- Seals and drives one head of an oil-free vacuum pump for dry air and nitrogen. Its centre moves 2.5 mm each way from the rim's plane.
- Life: 12,000 h at 1,425 rpm, which is 1,425 × 60 × 12,000 = 1.0 billion strokes.
- Rim: lies in a crankcase seat 61 mm across, flat inward to 55 mm, with an edge radius of 5 mm. A head cover closes on it metal to metal and leaves 1.0 mm. The cover's edge, at radius 26.2 mm, is rounded to 8 mm.
- Centre: held between two metal discs, also 1.0 mm apart, except at a recess 0.6 mm deep in the crank-side disc, between radii 7.5 and 15 mm. Their edges roll away at about radius 18 mm, rounded to 8 mm. A stud with a neck 8 mm square, corners 1 mm, passes through.
- Pressure: up to 1.1 bar across it. The rod rocks about 3° each way.
- Heads run at about 60 °C (estimate).
- A wear part, renewed by a technician; 12,000 a year for new pumps.

A billion strokes make bending strain the main question, and thickness sets it. At 1.25 mm on an 8 mm radius the faces strain 0.625 / 8.6 = 7% each way from flat. On the crankcase's 5 mm edge it could reach 11% if the rubber wrapped fully. The part is moulded in its shape at the top of the stroke, though, and each bend reverses by the bottom. Counted from the moulded shape, the faces then strain 7 + 7 = 14%, and up to 7 + 11 = 18% at the crankcase's edge, so life has to be tested.

The same 1.25 mm is squeezed to 1.0 at the rim and, at the centre, on both sides of the disc's recess. That is 20%, enough to seal without a separate bead. The free web between radii 18 and 26.2 mm slopes 17° at each end of the stroke.

I compression-mould it in FKM. The thickness includes a 0.25 mm fabric ply that carries the pressure and a 0.15 mm PTFE face toward the gas. It is moulded with its centre 2.5 mm toward the gas, the shape it has at the top of the stroke, and all bends are rounded to 8 mm.

The outside is 60.6 mm, which leaves 0.2 mm all round in the seat. The square hole fits the stud's neck.

The model, in FreeCAD:

```python
"""Diaphragm. A laminate whose fabric carries the pressure. Its web rolls 17 degrees each way, with 7% strain at its faces, counted from flat."""

import math

import FreeCAD as App
import Part
from FreeCAD import Vector

THROW = 2.5  # stroke 5: the two first-stage heads sweep 15.5 cm3 a turn
PLIES = [("rubber FKM", 0.45), ("fabric", 0.25), ("rubber FKM", 0.4), ("PTFE", 0.15)]  # from the crank side to the gas side
DIAPHRAGM_D = 60.6
DIAPHRAGM_T = sum(t for _, t in PLIES)
BEND_IN, BEND_OUT, ROLL = 18, 26.2, 8  # the diaphragm's two bends, and the radius of the metal that it rolls on there
NECK = 8


def outline(points):
    """A polygon in the XZ plane, as a face; a third number rounds that corner."""
    corners = [Vector(p[0], 0, p[1]) for p in points]
    arcs, ends = [], []
    for i, p in enumerate(points):
        corner = corners[i]
        if len(p) > 2 and p[2]:
            radius = p[2]
            back = (corners[i - 1] - corner).normalize()
            ahead = (corners[(i + 1) % len(corners)] - corner).normalize()
            half = back.getAngle(ahead) / 2
            reach = radius / math.tan(half)
            start, end = corner + back * reach, corner + ahead * reach
            middle = corner + (back + ahead).normalize() * (radius / math.sin(half) - radius)
            arcs.append(Part.Arc(start, middle, end).toShape())
            ends.append((start, end))
        else:
            arcs.append(None)
            ends.append((corner, corner))
    edges = []
    for i, arc in enumerate(arcs):
        if arc:
            edges.append(arc)
        edges.append(Part.LineSegment(ends[i][1], ends[(i + 1) % len(ends)][0]).toShape())
    return Part.Face(Part.Wire(edges))


def turned(points):
    """An (r, z) outline, revolved about z."""
    return outline(points).revolve(Vector(0, 0, 0), Vector(0, 0, 1), 360)


line = [(0, THROW), (BEND_IN, THROW, ROLL), (BEND_OUT, 0, ROLL), (DIAPHRAGM_D / 2, 0)]
diaphragm = turned([(r, z + side * DIAPHRAGM_T / 2, *bend) for side in (1, -1) for r, z, *bend in line[::side]])
neck = Part.makeBox(NECK, NECK, 2 * THROW, Vector(-NECK / 2, -NECK / 2, 0))
neck = neck.makeFillet(1, [e for e in neck.Edges if e.BoundBox.ZLength > THROW])

result = diaphragm.cut(neck)
Part.show(result)
```
